This is the outboard half of a split rim for a 230 mm pneumatic tyre with an inner tube, 800 a year, on a sewer crawler. The datum is the joint between the halves; outward is positive.

The tyre has a 4 inch bead: a 101.6 mm seat, with the bead's outer face at 31 mm. The inner half has a 6 mm web with a 16 mm bore, of which you may use 3 mm. Three M5 × 16 screws come through that web on a 36 mm circle; their heads sit in holes in the wheel's carrier and drive the wheel. An M8 × 25 cap screw, put in from outside, holds the wheel to its carrier; its tip must reach −17 mm.

The tube's 7 mm valve leaves the seat at 5 mm, 70 degrees round from one M5, and bends outward to 24 mm at a radius of 38 mm. A pump must reach it. Allow 1 kN radially and 16 N m.

A split rim lets a stiff little tyre go on without levers. But once the wheel is off its carrier, only the three M5s hold the halves together against the tyre's air, and undoing them on an inflated tyre can throw the halves apart. All the air must be let out first, and the wheel as drawn doesn't say so: that warning must be marked beside the screws' heads before it is made. This half is turned from a 6061 billet, with the spokes milled afterwards, since 800 a year doesn't call for a casting die.

A cone of about 5 degrees over the first 7 mm leads the bead onto its 101.6 mm seat, and a 125 mm flange, 3 mm thick, holds it. A 15.95 mm boss centres the half in its partner. The M8 head sits in a recess whose floor is at 8 mm, which puts the screw's tip at −17.

Behind the spokes a room 18 mm deep takes out weight and leaves a 2.3 mm barrel under the seat. Three large openings let a pump reach the valve and leave three spokes about 13 mm wide at the barrel. In plain compression 1 kN on a single spoke is only some 5 MPa; the load's offset adds bending, which the inner half's web shares. A 9 mm wide slot in the barrel's edge lets the valve drop in as the halves close.

The part in build123d (millimetres):

```python
"""Outer rim."""

import math
from collections import namedtuple
from build123d import *

PITCH = {1.6: 0.35, 2: 0.4, 2.5: 0.45, 3: 0.5, 4: 0.7, 5: 0.8, 6: 1, 8: 1.25}  # ISO 261 coarse
UP, DOWN, AFT, FORE = (0, 0, 1), (0, 0, -1), (0, 1, 0), (0, -1, 0)
SIDES = (1, -1)  # left, right
Tap = namedtuple("Tap", "at along d depth through pitch", defaults=(False, 0))


def polar(r, degrees):
    return r * math.cos(math.radians(degrees)), r * math.sin(math.radians(degrees))


def bolt_circle(r, count, start=0):
    return [polar(r, start + 360 * k / count) for k in range(count)]


TYRE_X = 147
AXLE_PITCH = 140
RIM_D, RIM_BORE, RIM_HALF, RIM_FLANGE = 125, 98, 34, 3
BEAD_D, BEAD_START = 101.6, (100.4, 7)  # seat of a 4 inch bead; diameter and length of the 5 degree cone that leads the bead onto it
SPOKE_ROOM = (48, 97, 18)  # inner and outer diameter and depth of the room behind the spokes
RIM_WEB, RIM_PILOT, RIM_RECESS = 6, 16, 8
RIM_BOLTS = bolt_circle(18, 3, -10)  # their heads are the drive pegs
RIM_OPENING = [(48.3, 9), (48.3, 60), (48.3, 113), (34, 101), (21.5, 62), (23.5, 22), (34, 9)]  # radius, angle
VALVE_Z = 5
VALVE_ANGLE = 60
OUTER_RIM = [(9, -3), (RIM_PILOT - 0.05, -3, 0.5), (RIM_PILOT - 0.05, 0), (BEAD_START[0], 0), (BEAD_D, BEAD_START[1]), (BEAD_D, RIM_HALF - RIM_FLANGE),
             (RIM_D, RIM_HALF - RIM_FLANGE, 0.8), (RIM_D, RIM_HALF, 0.8), (RIM_BORE, RIM_HALF), (76, 32),
             (54, 27.5), (36, 22), (29, 22), (25, RIM_RECESS), (9, RIM_RECESS)]
SMALL_X = 68
HUB_FACE = 41
HUB_L = 44
ADAPTER_L = TYRE_X - RIM_WEB - SMALL_X - HUB_FACE
CASE_R = 32
CASE_X = 58
NOSE_GAP_X = 35
BODY_Y = -40
FRONT_PLUG = (0, BODY_Y - 0.5, 12)
TAIL_Y = 225
BAY_YS = (-28, 213)
BAY_FLOOR = -20
SEAL_GROOVE = {2: (2.7, 1.5), 1.5: (2.1, 1.15), 1: (1.4, 0.75)}  # O-ring cord: width and depth of its groove
COVER_BOLT_R = 28.5
COVER_BOLTS = [(k * AXLE_PITCH / 2, s * COVER_BOLT_R) for k in range(-2, 3) for s in SIDES] + [(s * (AXLE_PITCH + COVER_BOLT_R), 0) for s in SIDES]
LID_T = 4
LID_BOLTS = [(s * 46, y) for s in SIDES for y in (-33, 25, 88, 153, 218)]
GLAND_PAD_TOP = 17
GLAND_TILT, GLAND_YAW = 60, 25  # aft and away from the plug, so that the cable rolls up in one wide loop as the lift folds
LID_GLAND = (4, 2, (LID_T + GLAND_PAD_TOP) / 2)
LID_GLAND_OUT = (*polar(polar(1, GLAND_TILT)[1], 90 - GLAND_YAW), polar(1, GLAND_TILT)[0])
OIL_X, OIL_ANGLE, OIL_SEAT = 49, 126, CASE_R - 1
OIL_OUT = (0, *polar(1, OIL_ANGLE))
OIL_PLUGS = [(s * OIL_X, -AXLE_PITCH + OIL_SEAT * OIL_OUT[1], OIL_SEAT * OIL_OUT[2]) for s in SIDES]
GUARD_BOLTS = bolt_circle(20.5, 4)
REAR_CAMERA, AIR_VALVE, TOW_EYE_X = (28, 18), (-28, 18), 47  # x, z on the tail
END_FLOAT = 0.2
AXLE_END = SMALL_X + HUB_L - 0.5
BOSS_BOLTS = bolt_circle(19.5, 4, 45)
MOTOR_X = 18.4
MOTOR_Y = 43
BRACKET_TOP = 20
BRACKET_BOLT_XS, BRACKET_BOLT_ZS = (-34, 0, 34), (4, 13.5)  # across, and ahead of the motors' faces
BRACKET_BOLTS = [(x, z) for x in BRACKET_BOLT_XS for z in BRACKET_BOLT_ZS]
MAIN_BOARD_POSTS = [(s * 31, 179) for s in SIDES]
LUG_BOLTS = [(-126, -27.7), (-146, -27.7)]
HOOK_BOLT_YS = (-80, -60)
ARM_L = 314
ARM_T = 5
INNER_ARM_X = 33
RAIL_X = 45
RAIL_BOLT_X = 54
RAIL_BOLT_YS = (-20, 50, 110, 180)
UPPER_BOLTS = [(-165, 25), (-165, 12), (-165, -3), (9, 25), (6, 15)]
TAIL_BOLTS, EDGE_BOLT = [(130, 4), (130, -4)], (-11, 13)
SCREW_D = 10
SCREW_LEAD = 2
NUT_L = 18
RAM_ENDS = (-23, 47)
RAM_SPIGOT = (12, 10)
YOKE_X = 19
YOKE_GAP_X = 13.5
YOKE_BOLT = RAM_ENDS[1] + RAM_SPIGOT[1] / 2
DECK_X = RAIL_X
DECK_YS = (-186, 172)
KEEL_Z = -8
ACTUATOR_D = 34
FLANGE_L = 14
COUPLING_Y = -76.5


def ring_groove(d, z, cord=1.5):
    """Outline of an O-ring's groove in a spigot of this diameter."""
    width, depth = SEAL_GROOVE[cord]
    root = round(2 * d) / 2 - 2 * depth
    return [(d, z - width / 2), (root, z - width / 2), (root, z + width / 2), (d, z + width / 2)]


HEAD_DROP = 40  # roll axis under the upper pins
SOCKET_BOLTS = [(s * 34.5, y) for s in SIDES for y in (-172, -133, -94, -55)]
LINK_SOCKET = (-13, -75.5, -28)
DECK_VALVE = (-LINK_SOCKET[0], *LINK_SOCKET[1:])  # charges the deck, the lamp and the head, which are one air space
DECK_BOARD_Z = -35
DECK_BOARD_HOLES = [(s * 22, y) for s in SIDES for y in (-130, -103)]
LAMP_T = 12
LED_TOP = 59
LAMP_FLOOR = 2.5
BEZEL_BOLTS = [(0, 73)] + [(s * x, y) for s in SIDES for x, y in ((52, 61), (58.7, 12), (37, -35))]
LAMP_BOLTS = [(s * x, y) for s in SIDES for x, y in ((30.5, 37), (30.5, 71))]
LAMP_BOARD_HOLES = [(s * 9, LED_TOP) for s in SIDES]
LATCH_BOLT_Z = -12
NECK_BACK = -28
COLLAR_D = 56
ROOT_Z = 7
ROOT_FLOOR = 26
CAP_BACK, CAP_T, CAP_BOLTS = -44.5, 3, bolt_circle(20.5, 3, 90)
FINE_MODULE = 0.5
ROLL_PINION_SCREW_Z = -39.5
BRIDGE_Z = -32
BRIDGE_BOLTS = [(s * 11.5, -17.5) for s in SIDES]
SPINDLE_BOLTS = bolt_circle(26.6, 4, 45)
SLIP_BOLTS = bolt_circle(9.5, 2)
HEAD_BOARD_HOLES = bolt_circle(17, 2)
SWING_Z = 86
CHEEK_OUT = 31
CHEEK_BOLTS = [(0, 117)] + [(s * 25.5, z) for s in SIDES for z in (35, 99)]
WORM_TEETH = 40
WORM_D = 7
WORM_ZS = (78.5, 93.5)
WORM_X = (FINE_MODULE * WORM_TEETH + WORM_D) / 2
SWING_MOTOR_Z = 65
SWING_BOLTS = [(WORM_X - 10, SWING_MOTOR_Z - back) for back in (8, 1.5)]
BLOCK_BOLTS = [(s * 3.6, 6.5) for s in SIDES]  # across, and back from the bearing's face
WORM_BOLTS = [(WORM_X + x, z - s * back) for z, s in zip(WORM_ZS, SIDES) for x, back in BLOCK_BOLTS]
TRUNNION_SHOULDER = 22.8
TRUNNION_BORE = 8.5
TRUNNION_RING_Y = 22.1
DOG_Y = 17.2
TRUNNION = [*ring_groove(TRUNNION_BORE, TRUNNION_RING_Y, 1)[1:3], (10, TRUNNION_SHOULDER, 0.3), (10, CHEEK_OUT + END_FLOAT / 2), (11.5, CHEEK_OUT + END_FLOAT / 2)]
DOG_TAP_Z = 14
FACE_Z = 31
FACE_T = 7
RETAINER = (22.5, 9, 1.5)
RING_THREAD = (35, 0.5)
FACE_FRONT = FACE_T + RETAINER[2]
FACE_BOLTS = [(a * 25.3, b * 19.4) for a in SIDES for b in SIDES]
FACE_BOARD_HOLES = bolt_circle(22, 2)
WING_FLOOR = -1
ZOOM_BOLT_YS = (-6, 6)
ZOOM_FOOT_X = 25
WELL_HALF = 19
TAPPED = {
    "Chassis": [Tap((s * CASE_X, y, z), (-s, 0, 0), 3, 7) for s in SIDES for y, z in COVER_BOLTS]
    + [Tap((x, y, CASE_R), DOWN, 4, 7.2) for x, y in LID_BOLTS]
    + [Tap((s * RAIL_BOLT_X, y, CASE_R), DOWN, 4, 8.2) for s in SIDES for y in RAIL_BOLT_YS + HOOK_BOLT_YS]
    + [Tap((x, y, BAY_FLOOR), DOWN, 3, 7) for x, y in [(x, MOTOR_Y - z) for x, z in BRACKET_BOLTS] + MAIN_BOARD_POSTS]
    + [Tap(at, tuple(-v for v in OIL_OUT), 5, 12, True) for at in OIL_PLUGS]
    + [Tap((s * CASE_X, y, z), (-s, 0, 0), 5, CASE_X - NOSE_GAP_X, True) for s in SIDES for y, z in LUG_BOLTS]
    + [Tap(FRONT_PLUG, AFT, 12, BAY_YS[0] - FRONT_PLUG[1], True, 1.5)]
    + [Tap((x, TAIL_Y, z), FORE, 3, 7) for x, z in GUARD_BOLTS]
    + [Tap((s * TOW_EYE_X, TAIL_Y, 0), FORE, 6, 15) for s in SIDES]
    + [Tap((x, TAIL_Y, z), FORE, d, 16, True, p) for (x, z), d, p in (((0, 0), 20, 1.5), (REAR_CAMERA, 10, 1), (AIR_VALVE, 8, 1))],
    "Lid": [Tap(LID_GLAND, tuple(-v for v in LID_GLAND_OUT), 10, 8, pitch=1)],
    "Motor bracket": [Tap((s * MOTOR_X, BRACKET_TOP, z), FORE, 3, 6.5) for s in SIDES for z in BRACKET_BOLT_ZS],
    "Axle boss": [Tap((x, y, 0), UP, 3, 7) for x, y in BOSS_BOLTS],
    **{axle: [Tap((0, 0, AXLE_END), DOWN, 8, 11.5)] for axle in ("Wheel axle", "Drive axle")},
    "Wheel hub": [Tap((x, y, HUB_FACE), DOWN, 5, 9.2) for x, y in RIM_BOLTS],
    "Hub adapter": [Tap((0, 0, ADAPTER_L + 2.5), DOWN, 8, 16)],
    "Outer rim": [Tap((x, y, 0), UP, 5, 11.3) for x, y in RIM_BOLTS],
    "Outer arm": [Tap((x, 0, ARM_T), DOWN, 5, ARM_T, True) for x in (ARM_L / 2, ARM_L)],
    "Slider pin": [Tap((0, 0, 0), UP, 5, 8.2)],
    **{name: [Tap((0, 0, s * end), (0, 0, -s), 5, 10) for s in SIDES]
       for name, end in (("Lower shaft", RAIL_X), ("Upper shaft", RAIL_X), ("Link shaft", INNER_ARM_X), ("Tie bar", INNER_ARM_X))},
    "Lift nut": [Tap((0, 0, NUT_L), DOWN, SCREW_D, NUT_L, True, SCREW_LEAD)],
    "Ram": [Tap((0, -RAM_SPIGOT[0] / 2, YOKE_BOLT), AFT, 5, RAM_SPIGOT[0], True)],
    "Yoke": [Tap((s * YOKE_X, 0, 0), (-s, 0, 0), 5, YOKE_X - YOKE_GAP_X, True) for s in SIDES],
    "Lead screw": [Tap((0, 6.75, COUPLING_Y), FORE, 4, 4.8, True)],
    "Motor flange": [Tap((0, -ACTUATOR_D / 2, FLANGE_L / 2), AFT, 6, 10, True)],

    "Upper housing": [Tap((s * DECK_X, y, z), (-s, 0, 0), 4, 7.2) for s in SIDES for y, z in UPPER_BOLTS]
    + [Tap((s * DECK_X, y, z), (-s, 0, 0), 3, 5.5, True) for s in SIDES for y, z in TAIL_BOLTS] + [Tap((s * DECK_X, *EDGE_BOLT), (-s, 0, 0), 3, 7) for s in SIDES]
    + [Tap((x, y, KEEL_Z), UP, 3, 7) for x, y in SOCKET_BOLTS]
    + [Tap((x, DECK_YS[0], y - HEAD_DROP), AFT, 3, 6) for x, y in LAMP_BOLTS],
    "Head socket": [Tap((x, y, DECK_BOARD_Z), DOWN, 2.5, 5.4) for x, y in DECK_BOARD_HOLES] + [Tap(at, FORE, d, 7, True, 1) for at, d in ((LINK_SOCKET, 12), (DECK_VALVE, 8))],
    "Lamp body": [Tap((x, y, LAMP_T), DOWN, 2.5, 7.8) for x, y in BEZEL_BOLTS] + [Tap((x, y, LAMP_FLOOR), DOWN, 2, LAMP_FLOOR, True) for x, y in LAMP_BOARD_HOLES],
    "Neck": [Tap((x, y, NECK_BACK), UP, 3, 7.5) for x, y in CAP_BOLTS] + [Tap((0, -COLLAR_D / 2, LATCH_BOLT_Z), AFT, 4, 8.2)],
    "Neck cap": [Tap((x, y, CAP_BACK), UP, 2, CAP_T, True) for x, y in SLIP_BOLTS] + [Tap((x, y, BRIDGE_Z), DOWN, 2, 5.5) for x, y in BRIDGE_BOLTS],
    "Roll pinion": [Tap((0, 3.5, ROLL_PINION_SCREW_Z), FORE, 2, 2.6, True)],
    "Fork": [Tap((x, y, ROOT_Z), UP, 2.5, 6.5) for x, y in SPINDLE_BOLTS] + [Tap((x, y, ROOT_FLOOR), UP, 2, 3.7) for x, y in HEAD_BOARD_HOLES]
    + [Tap((x, s * CHEEK_OUT, z), (0, -s, 0), 2.5, 6.3, z > SWING_Z) for s in SIDES for x, z in CHEEK_BOLTS]
    + [Tap((x, CHEEK_OUT, z), FORE, 2, 3.4) for x, z in SWING_BOLTS + WORM_BOLTS],
    "Camera shell": [Tap((0, -TRUNNION[0][1], 0), AFT, 8, TRUNNION[0][1] - WELL_HALF, True, 0.75), Tap((0, DOG_Y, DOG_TAP_Z), DOWN, 3, DOG_TAP_Z - 3.8, True)]
    + [Tap((x, y, FACE_Z), DOWN, 2.5, 6.5) for x, y in FACE_BOLTS]
    + [Tap((s * ZOOM_FOOT_X, y, WING_FLOOR), DOWN, 3, 6) for s in SIDES for y in ZOOM_BOLT_YS],
    "Face plate": [Tap((x, y, 0), UP, 2, 3.8) for x, y in FACE_BOARD_HOLES] + [Tap((0, 0, FACE_FRONT), DOWN, RING_THREAD[0], 3.5, True, RING_THREAD[1])],
}
CUT = Mode.SUBTRACT


def facing(at, out, across=None):
    """A place whose z points along out."""
    return Plane(origin=at, x_dir=across, z_dir=out).location


def outline(points):
    """A flat face through the points, rounded where a point gives a radius."""
    corners = [p[:2] for p in points]
    clockwise = sum((b[0] - a[0]) * (b[1] + a[1]) for a, b in zip(corners, corners[1:] + corners[:1])) > 0
    with BuildSketch() as flat:
        Polygon(*(corners[::-1] if clockwise else corners), align=None)
        for u, v, radius in (p for p in points if len(p) == 3):
            fillet(flat.vertices().sort_by_distance((u, v))[0], radius)
    return flat.sketch


def half_section(profile):
    """A turned outline as (radius, z), with its chamfers cut."""
    points = [Vector(p[0] / 2, p[1]) for p in profile]
    section = []
    for k, (here, given) in enumerate(zip(points, profile)):
        ends = [here + (points[j % len(points)] - here).normalized() * given[2] for j in (k - 1, k + 1)] if len(given) == 3 else [here]
        section += [(p.X, p.Y) for p in ends]
    return section


def turned(profile, mode=Mode.ADD):
    revolve(Plane.XZ * outline(half_section(profile)), axis=Axis.Z, mode=mode)


def pilot_of(tap):
    """Diameter and full depth of the drilled hole under a thread."""
    pitch = tap.pitch or PITCH[tap.d]
    return round(math.ceil((tap.d - pitch) * 20 - 1e-6) / 20, 2), tap.depth + 1.5 * pitch + 0.1


def tapped(piece):
    for tap in dict.fromkeys(t._replace(at=0, along=0) for t in TAPPED[piece]):
        d, depth = pilot_of(tap)
        end = [(0, tap.depth)] if tap.through else [(d, tap.depth), (d, depth), (0, depth + d / 2 * math.tan(math.radians(20)))]
        with BuildPart(mode=Mode.PRIVATE) as hole:
            turned([(0, 0), (tap.d, 0), (tap.d, tap.depth), *end])
        with Locations(*[facing(t.at, t.along) for t in TAPPED[piece] if t[2:] == tap[2:]]):
            add(hole.part, mode=CUT)


def cord_line(length, width, radius):
    """What an O-ring's middle line encloses."""
    with BuildSketch() as flat:
        if length == width == 2 * radius:
            Circle(radius)
        elif width == 2 * radius:
            SlotOverall(length, width)
        else:
            RectangleRounded(length, width, radius)
    return flat.sketch


nave, barrel, depth = SPOKE_ROOM
with BuildPart() as rim:
    turned(OUTER_RIM)
    turned([(nave, -1), (barrel, -1), (barrel, depth), (nave, depth)], CUT)
    with BuildSketch(mode=Mode.PRIVATE) as opening:
        points = [polar(*p) for p in RIM_OPENING]
        with BuildLine():
            ThreePointArc(*points[:3])
            ThreePointArc(*points[2:5])
            ThreePointArc(*points[4:7])
            Line(points[6], points[0])
        make_face()
        fillet(opening.vertices(), 3.5)
    with BuildSketch(Plane.XY.offset(-1)):
        with PolarLocations(0, 3):
            add(opening.sketch)
    extrude(amount=RIM_HALF + 2, mode=CUT)
    extrude(facing((*polar(46, VALVE_ANGLE), 0), (*polar(1, VALVE_ANGLE), 0), UP) * cord_line(2 * VALVE_Z + 9, 9, 4.5), 8, mode=CUT)  # for the valve
    tapped("Outer rim")

result = rim.part
```
